- Cushions one end of a curved plastic plate that presses on the front of the thigh; each plate has one pad at either end.
- Datum: the plate's centre, with lengths measured along its curve.
- Plate: 3 mm thick, bent to a 76 mm radius, 65 mm high, ending 49 mm from the centre with 22 mm corners.
- An opening of 21 mm radius at the centre holds a ball joint and must stay clear.
- Strap: 25 mm webbing folds through a slot 27 mm high, from 40 to 45.5 mm out on the pad's side, and runs on past the plate's end.
- A cloth sleeve on the plate's front is sewn to the pad's edge beyond the plate.
- Load: up to 43 N on the thigh, shared by two pads.
- Worn over clothing; sweat.
- 8,000 a year.

I use cloth-faced foam 3 mm thick, cut flat on a steel-rule die and curved onto the plate. The bend is gentle, so no moulded shape is needed.

The pad starts 22.8 mm from the centre, just clear of the ball joint's opening. It runs to 51.3 mm and is 68 mm high, which puts it about 1.5 to 2 mm past the plate's edge. That margin takes the seam to the sleeve and keeps the hard edge off the leg. Its outer corners have the plate's 22 mm radius.

The strap would bunch up under a full pad. I cut an opening 30 mm high from 40 mm outward, widening toward the end, so that the webbing lies free and can be threaded.

About 1,350 mm² of foam remains. The pads curve round the thigh, so only about 1,150 mm² of each faces the load. With 43 N shared by two pads, the pressure is 43 / 2,300 = 0.019 MPa. Soft upholstery foam squeezes by 40% at about 0.004 MPa and would lie flat. The pad therefore needs closed-cell neoprene foam that takes 0.02 to 0.035 MPa to squeeze by a quarter; it then gives less than 0.8 mm.

CAD program (CadQuery, mm):

```python
"""Thigh pad. The plate's centre is at x = 32, y = z = 0; x runs toward the thigh, z up, and the pad lies toward -y. On the flat pattern the plate's centre is at PLATE_HALF."""

import math
import cadquery as cq

PLATE_R, PLATE_X, PLATE_T = 76, 32, 3
PLATE, PLATE_CORNER = (92, 65), 22
SLEEVE_FROM, SLEEVE_TO, SLEEVE_OPEN, SEAM = 22.8, 49.8, (40, 30), 1.5


def sin(degrees):
    return math.sin(math.radians(degrees))


def cos(degrees):
    return math.cos(math.radians(degrees))


PLATE_ARC = 35
PLATE_HALF = math.radians(PLATE_ARC) * PLATE_R + 12
PAD_T = 3


def at(s, left):
    """A point seen from above, s along the plate's line (an arc, then a straight of 12) and offset to its left."""
    turn = min(math.degrees((s - PLATE_HALF) / PLATE_R), PLATE_ARC)
    straight = max(0, s - (2 * PLATE_HALF - 12))
    x = PLATE_X + PLATE_R - (PLATE_R - left) * cos(turn) + straight * sin(turn)
    y = -(PLATE_R - left) * sin(turn) - straight * cos(turn)
    return x, y


def wall(a, b, height):
    """The wall between the offsets a and b, from the plate's centre to its end."""
    end = 2 * PLATE_HALF
    bend = end - 12
    middle = (PLATE_HALF + bend) / 2
    return (
        cq.Workplane("XY")
        .moveTo(*at(PLATE_HALF, a))
        .threePointArc(at(middle, a), at(bend, a))
        .lineTo(*at(end, a))
        .lineTo(*at(end, b))
        .lineTo(*at(bend, b))
        .threePointArc(at(middle, b), at(PLATE_HALF, b))
        .close()
        .extrude(height / 2, both=True)
    )


def sleeve_flat():
    """Front and back of the pocket over the plate's end, open for the strap."""
    a, b, h = PLATE_HALF + SLEEVE_FROM, PLATE_HALF + SLEEVE_TO + SEAM, PLATE[1] / 2 + SEAM
    inner, half = PLATE_HALF + SLEEVE_OPEN[0], SLEEVE_OPEN[1] / 2
    opening = (
        cq.Workplane("XY")
        .polyline([(inner, -half), (b + 5, -half - 5), (b + 5, half + 5), (inner, half)])
        .close()
        .extrude(1)
        .edges("|Z and <X")
        .fillet(2)
    )
    return (
        cq.Workplane("XY")
        .polyline([(a, -h), (b, -h), (b, h), (a, h)])
        .close()
        .extrude(1)
        .edges("|Z and <X")
        .fillet(1)
        .edges("|Z and >X")
        .fillet(PLATE_CORNER)
        .cut(opening)
        .faces("<Z")
    )


def wrap(flat, a, b):
    """A flat pattern (length along the track, height) laid on the wall between the offsets a and b."""
    faces = []
    for edge in flat.edges().vals():
        count = int(max(8, edge.Length() / 6))
        spots = [edge.positionAt(k / count) for k in range(count + 1)]
        sides = [
            cq.Edge.makeSpline(
                [cq.Vector(*at(p.x, left), p.y) for p in spots],
                parameters=list(range(count + 1)),
            )
            for left in (a - 0.15, b + 0.15)
        ]
        faces.append(cq.Face.makeRuledSurface(*sides))
    knife = cq.Shell.makeShell(faces)

    height = flat.val().BoundingBox().ylen + 10
    pieces = wall(a, b, height).val().split(knife).Solids()
    return min(pieces, key=lambda s: s.Volume())


flat = sleeve_flat()
a = PLATE_T / 2
b = PLATE_T / 2 + PAD_T

result = cq.Workplane(obj=wrap(flat, a, b))
```
